This part holds one ball slide of a drawer under a tool cart's top tray; there is one at each side, 40,000 a year in all.

Datum: the tray's centre, on its floor's underside. The tray's outside is 997 mm along the cart and 467 mm across.
- The slide's back lies in a plane 460 mm along from the centre. The slide is 35 mm high, with its centreline 33 mm below the floor. Its front end is 232 mm forward of centre, and its fixing holes, for 4 mm fasteners, are 38, 166 and 262 mm behind that end.
- A cross tie butts against the same plane, 74 mm behind centre.
- An end board, its outer face 493 mm from the centre, props your part from below. M6 bolts through floor, part and board sit at 478 mm, 130 mm either side of centre. The board's height will follow your part.

Fully open, the drawer puts 64 N on each slide, 383 mm forward of centre. The tray is coated after your part is joined to it.

The open drawer tries to lever the slide off the tray: 64 N x 189 mm / 224 mm lifts the rear fixing with 54 N and presses the front one down with 118 N. A short bracket would put that into a small patch of thin floor, so the carrier runs nearly the full width, 464 mm.

It is an angle of 1.5 mm S235, pierced, blanked, folded once, then spot welded under the floor and powder coated with the tray. The web is 52 mm deep and backs the slide's whole height. The flange points away from the drawer and is 35 mm wide, so it reaches over the end board and rests on it.

Six 4.3 mm holes, at 30, 66 and 194 mm either side of centre, carry the slide's three-hole pattern in both directions. One piece, turned round, therefore serves left and right. Two 7 mm holes take the board's bolts.

CAD program (FreeCAD, mm):

```python
"""Slide carrier. Spans the top tray from wall to wall; its flange reaches out to the end wall and rests on the end board (PEG_).

The origin lies 460 mm along from the tray's centre, on its floor's underside; x points away from the drawer and z up.
"""

import FreeCAD as App
import Part
from FreeCAD import Vector

LENGTH = 1000
DEPTH = 470
HEIGHT = 740
LEG_T = 1.5
CARRIER_T = 1.5
CORNER_R = 1  # least radius on a blank's outline
BOLT_HOLE = 7
RIVET_HOLE = 4.3
TRAY_H = 52
LEG_FACE = 40
TRAY_W = DEPTH - 2 * LEG_T
TOP_Z = HEIGHT - TRAY_H
PEG_X = LENGTH / 2 - 7
PEG_BOLT_IN = 15
PEG_BOLT_SPAN = 260
SLIDE_SETBACK = 1.5
SLIDE_Z = 655
SLIDE_Y = SLIDE_SETBACK - TRAY_W / 2  # front end
SLIDE_HOLES = [38 + 32 * i for i in (0, 4, 7)]
CARRIER_X, CARRIER_L, CARRIER_H, CARRIER_FLANGE = LENGTH / 2 - LEG_FACE, -2 * SLIDE_Y, 52, 35
CARRIER_HOLES = [s * (SLIDE_Y + y) for y in SLIDE_HOLES for s in (-1, 1)]  # serve either hand
CARRIER_BOLT_IN = PEG_X - PEG_BOLT_IN - CARRIER_X
SIDES = (-1, 1)
TOL = 1e-4


def angle_section(width, height, t):
    """Section of an angle with its outside corner at the origin and its legs along +x and -z."""
    return [(0, 0), (width, 0), (width, -t), (t, -t), (t, -height), (0, -height)]


def edges_at(shape, point):
    """Edges whose midpoint is the given point."""
    return [e for e in shape.Edges if e.CenterOfMass.distanceToPoint(point) < TOL]


points = [Vector(x, -CARRIER_L / 2, z) for x, z in angle_section(CARRIER_FLANGE, CARRIER_H, CARRIER_T)]
section = Part.Face(Part.makePolygon(points + points[:1]))
carrier = section.extrude(Vector(0, CARRIER_L, 0))

# the bend, outside and inside
carrier = carrier.makeFillet(2 * CARRIER_T, edges_at(carrier, Vector(0, 0, 0)))
carrier = carrier.makeFillet(CARRIER_T, edges_at(carrier, Vector(CARRIER_T, 0, -CARRIER_T)))

# the corners of the blank's outline
corners = []
for edge in carrier.Edges:
    c = edge.CenterOfMass
    if abs(c.y) > CARRIER_L / 2 - TOL and (c.x > CARRIER_FLANGE - TOL or c.z < -CARRIER_H + TOL):
        corners.append(edge)
carrier = carrier.makeFillet(CORNER_R, corners)

rivet_holes = [
    Part.makeCylinder(RIVET_HOLE / 2, CARRIER_T, Vector(0, y, SLIDE_Z - TOP_Z), Vector(1, 0, 0))
    for y in CARRIER_HOLES
]
bolt_holes = [
    Part.makeCylinder(BOLT_HOLE / 2, CARRIER_T, Vector(CARRIER_BOLT_IN, sy * PEG_BOLT_SPAN / 2, -CARRIER_T))
    for sy in SIDES
]

result = carrier.cut(rivet_holes + bolt_holes)
Part.show(result)
```
